- Leads a 10 mm round mains cable through the end wall of an outdoor case, seals it to IP67 and anchors it.
- Datum: the wall's outer face and the case's rim, on which a flat cover closes.
- Wall: 10.5 mm thick, with a U-shaped notch open to the rim, 20 wide, 17 deep, corners 9. A keyway 3.6 wide, centred 4 mm in from the outer face, widens the U to 26 x 21.5.
- Cable axis: 8 mm below the rim.
- A brass ferrule is already crimped on the jacket, from 6 mm inside the outer face to 4 mm outside. Its ends are 12 mm round, its waist hexagonal.
- The case's 2 mm seal cord crosses the notch 8.5 mm inside the outer face, in a groove 2.5 wide and 1.5 deep.
- Loads: 100 N pull, 0.35 N m twist, and the cable swaying 30° each way.
- -40 to 65 °C air, sun and rain. 200,000 a year.

Sealing on both the cable and a cast notch calls for rubber. EPDM stands sun and cold, and moulding it straight over jacket and ferrule leaves no gap along the cable.

The neck is 0.6 mm larger than the notch at each side and at the bottom, so it wedges in. A flange outside and a 2 mm lip inside straddle the 10.5 mm wall with 0.5 mm of play. The anchorage is a tongue that fills the keyway: it bears on about 190 mm², so 100 N presses with only 0.5 N/mm². The rubber grips the ferrule's hexagonal waist, which resists twist.

The top is flat under the cover, with a 2.5 x 1.5 mm groove that carries on the case's seal. The groove ends 1.2 mm short of the ferrule. Outside, an 18 mm round nose reaches 13.5 mm from the wall and gives the swaying cable 4 mm of rubber all round.

CAD program (build123d, mm):

```python
"""AC grommet."""

from collections import namedtuple
from math import pi, radians, sqrt, tan
from build123d import *

DRAFT = 1.5
CORE_DRAFT = 3
RIM = 10.5
SEAL_INSET = 8.5
GROOVE_WIDTH = 2.5
GROOVE_DEPTH = 1.5
AC_CABLE = 10
AC_DEPTH = 8
AC_BORES = [(0, -AC_DEPTH)]
AC_FLANGE = (24.5, 19, 11)
AC_NOTCH = (20, 17, 9)
AC_KEYWAY = (26, 21.5, 11.5)
AC_FLANGE_THICK, AC_NOSE, AC_NOSE_D = 6.5, 13.5, 18
LIP_THICK = 2
LIP_PLAY = 0.5
GROMMET_SQUEEZE = 0.6
KEYWAY_INSET = 4
KEYWAY_WIDTH = 3.6
LIP_FACE = -RIM - LIP_PLAY - LIP_THICK
Ferrule = namedtuple("Ferrule", "cable outside inside crimped length")  # the tube as sawn, and its bore as crimped
AC_FERRULE = Ferrule(AC_CABLE, 12, 10.4, 9.2, 10)
FERRULE_BACK = -6
FERRULE_BELL = 0.8
FERRULE_RAMP = 0.8
LEAD_IN_MOULD = 80
FIT = 0.2
STANDING = (Align.CENTER, Align.CENTER, Align.MIN)


def lean(length, angle=DRAFT):
    return length * tan(radians(angle))


def level(depth):
    """The plane at that depth under the rim; it looks away from the cover."""
    return Plane.XZ.offset(depth)


def u_outline(plane, width, depth, corner):
    with BuildSketch(plane) as outline:
        foot = width / 2 - lean(depth, CORE_DRAFT)
        Polygon((-width / 2, 0), (-foot, -depth), (foot, -depth), (width / 2, 0), align=None)
        fillet(outline.vertices().group_by(Axis.Y)[0], corner)
    return outline.sketch


def keyway(size):
    """A groove round an entry's notch, on its wall plane; the grommet's tongue fills it."""
    with BuildPart() as groove:
        extrude(u_outline(Plane.XY.offset(-KEYWAY_INSET), *size), KEYWAY_WIDTH / 2, both=True)
        draft(groove.faces().filter_by(Axis.Z), level(0), DRAFT)
    return groove.part


def ferrule_waist(size):
    """Where a ferrule's crimp begins to close, is closed, begins to open, and is open again."""
    return FERRULE_BELL, FERRULE_BELL + FERRULE_RAMP, size.length - FERRULE_BELL - FERRULE_RAMP, size.length - FERRULE_BELL


def ferrule_outside(size):
    """A hexagonal waist between two round ends; it holds as much metal as the tube did."""
    flat = sqrt(pi * (size.outside ** 2 - size.inside ** 2 + size.crimped ** 2) / (8 * sqrt(3)))
    with BuildPart() as body:
        Cylinder(size.outside / 2, size.length, align=STANDING)
        with BuildSketch(Plane.XZ):
            Polygon(*zip((size.outside / 2 + FIT, flat, flat, size.outside / 2 + FIT), ferrule_waist(size)[::-1]), align=None)
        die = extrude(amount=size.outside / 2, both=True, mode=Mode.PRIVATE)
        with PolarLocations(0, 6, start_angle=30):
            add(die, mode=Mode.SUBTRACT)
    return body.part


def anchored_leads(size, bores):
    """Jackets with their ferrules, as they lie in a grommet's mould."""
    with BuildPart() as leads:
        with Locations(*bores):
            Cylinder(size.cable / 2, LEAD_IN_MOULD)
            with Locations((0, 0, FERRULE_BACK)):
                add(ferrule_outside(size))
    return leads.solids()


def grommet(notch, tongue, flange, thick, nose=None):
    """A neck with a tongue, which wedges into the notch between two flanges; the rim seal crosses its flat top."""
    width, depth, corner = notch
    with BuildPart() as body:
        extrude(u_outline(Plane.XY, flange[0], flange[1], flange[2]), thick)
        fillet(body.faces().sort_by(Axis.Z)[-1].edges().sort_by(Axis.Y)[:-1], 1.2)
        extrude(u_outline(Plane.XY, width + 2 * GROMMET_SQUEEZE, depth + GROMMET_SQUEEZE, corner + GROMMET_SQUEEZE), LIP_FACE)
        extrude(u_outline(Plane.XY.offset(LIP_FACE), *flange), LIP_THICK)
        add([keyway(tongue), nose] if nose else keyway(tongue))
        with Locations((0, 0, -SEAL_INSET)):
            Box(flange[0], 2 * GROOVE_DEPTH, GROOVE_WIDTH, mode=Mode.SUBTRACT)
    return body.part


with BuildPart() as nose:
    with Locations((0, -AC_DEPTH, AC_FLANGE_THICK)):
        Cylinder(AC_NOSE_D / 2, AC_NOSE - AC_FLANGE_THICK, align=STANDING)
    fillet(nose.edges().sort_by(Axis.Z)[-1], 2.5)
with BuildPart() as body:
    add(grommet(AC_NOTCH, AC_KEYWAY, AC_FLANGE, AC_FLANGE_THICK, nose.part))
    add(anchored_leads(AC_FERRULE, AC_BORES), mode=Mode.SUBTRACT)

result = body.part
```
